- 12,000 a year are needed.
- The part joins a drone's motor to the end of its arm tube and holds the motor upright.
- Datum: the motor's axis at its seat, z up; the arm lies towards -x.
- Motor: base 25 mm across, with M3 threads 4.5 deep, one pair 19 mm apart at 45° and one pair 16 mm apart at 135°. Its turning bell, 29 across, begins at z = 8.3. Three 1.8 mm leads leave the base towards the arm.
- Tube: carbon, 10 mm outside, ground to h9, and 6 inside, its axis along x at z = 0, its end at x = -17. The top wall has a notch 2.05 wide and 4.5 deep at that end. The leads run on inside it.
- The tube must come off again for repair.
- Load: 9.3 N thrust along z, 0.25 N m about z, and steady vibration.
- Outdoors, in damp air.

Cup, sleeve and screw lugs in one light piece, 12,000 times a year, point to die casting. I use A380 and machine only the sleeve, its screw holes and the pin's hole.

The cup is 29 mm across, like the bell, and its rim stops at 5.7 mm, 2.6 mm below the turning part. The floor is 2.1 mm thick under the screw heads, which sink into pockets. M3 x 6 screws then reach 3.9 mm into the motor.

Thrust bends the joint by 9.3 x 39 = 363 N mm at the sleeve's mouth, so the sleeve grips 22 mm of tube. It is bored to 10.05 mm with a 1.2 mm wall, and slit underneath by a 25 mm saw. Two M2 screws draw it shut. They pass only 7.2 mm below the tube's axis, so that they stretch the thin wall rather than bend it.

Left bare, the bore would corrode against the carbon in damp air and seize the tube. The machined part therefore gets an epoxy electrocoat, 0.02 mm thick, with the M2 threads and the pin's hole plugged. The coat narrows the bore by 0.04 mm, from the 10.05 mm that is cut and drawn to 10.01 mm, and the tube is 10 mm at most. A bore cut to 10 mm would end at 9.96 mm, too tight for even the thinnest h9 tube of 9.964 mm.

A 2 mm pin in a boss on top stands in the tube's notch and sets the motor upright. A passage, 6 mm wide at the tube, leads the wires there from the cup. It widens towards the tube, so it is cast by a core that draws out through the sleeve's mouth. The same core opens the sleeve, 9.5 mm across at the mouth, and leaves the rest for boring.

The part in CadQuery (millimetres):

```python
"""Motor mount."""

import math

import cadquery as cq

TUBE_D = 10
ARM_PIN_D = 2
ARM_PIN_LENGTH = 4
ARM_PIN_INSET = 3
MOTOR_D = 29
MOTOR_HOLES = [(span / 2 * math.cos(math.radians(turn)), span / 2 * math.sin(math.radians(turn))) for span, turn in ((19, 45), (16, 135), (19, 225), (16, 315))]  # the 16 x 19 M3 motor pattern
CUP_FLOOR, CUP_RIM, CUP_BORE = -4, 5.7, 25.5
SLEEVE_D, SLEEVE_END, TUBE_STOP, SLEEVE_CHAMFER = 12.4, 39, 17, 0.3
SLEEVE_BORE = 10.05  # as cut; the epoxy coat, 0.02 thick, leaves 10.01 for the tube
LUG_PLACES, LUG_DROP, LUG_R, LUG_HALF = (26.5, 34.5), 8.4, 2.4, 3.9
PINCH_DROP, LUG_SEAT, SPOT_FACE_D = 7.2, 3.5, 4  # the screws pull close to the tube, so that the thin sleeve is stretched and hardly bent
SLIT_W, SLIT_SAW_D, SLIT_SAW_DROP, SLIT_STOP = 1, 25, 16.5, 26
LEAD_WAY_D, LEAD_WAY_Z, MOTOR_SCREW_SEAT = 6, 1, -2.1
PIN_BOSS_D, PIN_BOSS_TOP = 5.4, 7
M3_CLEAR = 3.4
M2_CLEAR = 2.2


def mount_casting():
    """The motor mount before its sleeve is bored and slit. The sleeve is drawn solid here; in the real casting a core from its mouth opens it and the lead way. The motor's axis is z, and the sleeve points to -x."""
    cup = (
        cq.Workplane("XZ")
        .polyline([(0, CUP_FLOOR), (MOTOR_D / 2 - 0.6, CUP_FLOOR), (MOTOR_D / 2 - 0.1, CUP_FLOOR + 0.5), (MOTOR_D / 2, 0), (MOTOR_D / 2 - 0.15, CUP_RIM), (0, CUP_RIM)])
        .close()
        .revolve(360, (0, 0, 0), (0, 1, 0))
    )
    sleeve = (
        cq.Workplane("XY")
        .polyline([(-SLEEVE_END, 0), (-10, 0), (-10, 3.8), (1 - TUBE_STOP, SLEEVE_D / 2), (-SLEEVE_END, SLEEVE_D / 2)])
        .close()
        .revolve(360, (0, 0, 0), (1, 0, 0))
    )
    mount = cup.union(sleeve)
    one_lug = lug()
    for place in LUG_PLACES:
        mount = mount.union(one_lug.translate((-place, 0, 0)))
    # boss for the pin
    boss = (
        cq.Workplane("XY", origin=(-TUBE_STOP - ARM_PIN_INSET, 0, TUBE_D / 2))
        .circle(PIN_BOSS_D / 2)
        .extrude(PIN_BOSS_TOP - TUBE_D / 2, taper=10)
    )
    return (
        mount.union(boss)
        .cut(cq.Workplane("XY", origin=(0, 0, CUP_RIM + 1)).circle(CUP_BORE / 2 + 0.35).extrude(-CUP_RIM - 1, taper=3))
        .cut(cq.Workplane("XY", origin=(0, 0, CUP_FLOOR - 1)).pushPoints(MOTOR_HOLES).circle(3.2).extrude(MOTOR_SCREW_SEAT - CUP_FLOOR + 1, taper=4))
        .cut(cq.Workplane("XY", origin=(0, 0, CUP_FLOOR)).circle(3.7).extrude(-CUP_FLOOR, taper=4))
        .cut(cq.Workplane("XY").pushPoints(MOTOR_HOLES).circle(M3_CLEAR / 2 + 0.1).extrude(MOTOR_SCREW_SEAT, taper=3))
        .cut(lead_way())
    )


def lug():
    """One pinch lug below x = 0, its two sides drafted by 2 degrees."""
    end_x = LUG_R * math.cos(math.radians(15))
    end_z = -LUG_DROP - LUG_R * math.sin(math.radians(15))
    low, high = -LUG_DROP - LUG_R - 1, -2
    low_half, high_half = [LUG_HALF + (z + LUG_DROP) * math.tan(math.radians(2)) for z in (low, high)]
    sides = (
        cq.Workplane("YZ")
        .polyline([(-low_half, low), (low_half, low), (high_half, high), (-high_half, high)])
        .close()
        .extrude(LUG_R + 2, both=True)
    )
    return (
        cq.Workplane("XZ")
        .moveTo(-end_x, end_z)
        .threePointArc((0, -LUG_DROP - LUG_R), (end_x, end_z))
        .lineTo(LUG_R + 1.3, -3)
        .lineTo(-LUG_R - 1.3, -3)
        .close()
        .extrude(LUG_HALF + 1, both=True)
        .intersect(sides)
    )


def lead_way():
    return (
        cq.Workplane("YZ", origin=(-TUBE_STOP - 1, 0, LEAD_WAY_Z))
        .circle(LEAD_WAY_D / 2)
        .extrude(TUBE_STOP + 1 - CUP_BORE / 2 + 2, taper=3)
    )


slit = (
    cq.Workplane("XZ", origin=(-SLEEVE_END, 0, -SLIT_SAW_DROP))
    .slot2D(2 * (SLEEVE_END - SLIT_STOP) + SLIT_SAW_D, SLIT_SAW_D)
    .extrude(SLIT_W / 2, both=True)
)
screws = cq.Workplane("XZ", origin=(0, LUG_SEAT, -PINCH_DROP)).pushPoints([(-place, 0) for place in LUG_PLACES])

mount = (
    mount_casting()
    .copyWorkplane(cq.Workplane("ZY", origin=(-SLEEVE_END, 0, 0)))
    .cskHole(SLEEVE_BORE, SLEEVE_BORE + 2 * SLEEVE_CHAMFER, 90, SLEEVE_END - TUBE_STOP)
    .cut(slit)
    .cut(screws.circle(SPOT_FACE_D / 2).extrude(-2))
    .cut(screws.circle(M2_CLEAR / 2).extrude(LUG_SEAT))
    .cut(screws.circle(1).extrude(3 * LUG_HALF))
    .copyWorkplane(cq.Workplane("XY", origin=(-TUBE_STOP - ARM_PIN_INSET, 0, PIN_BOSS_TOP)))
    .hole(ARM_PIN_D, ARM_PIN_LENGTH)
)

result = mount
```
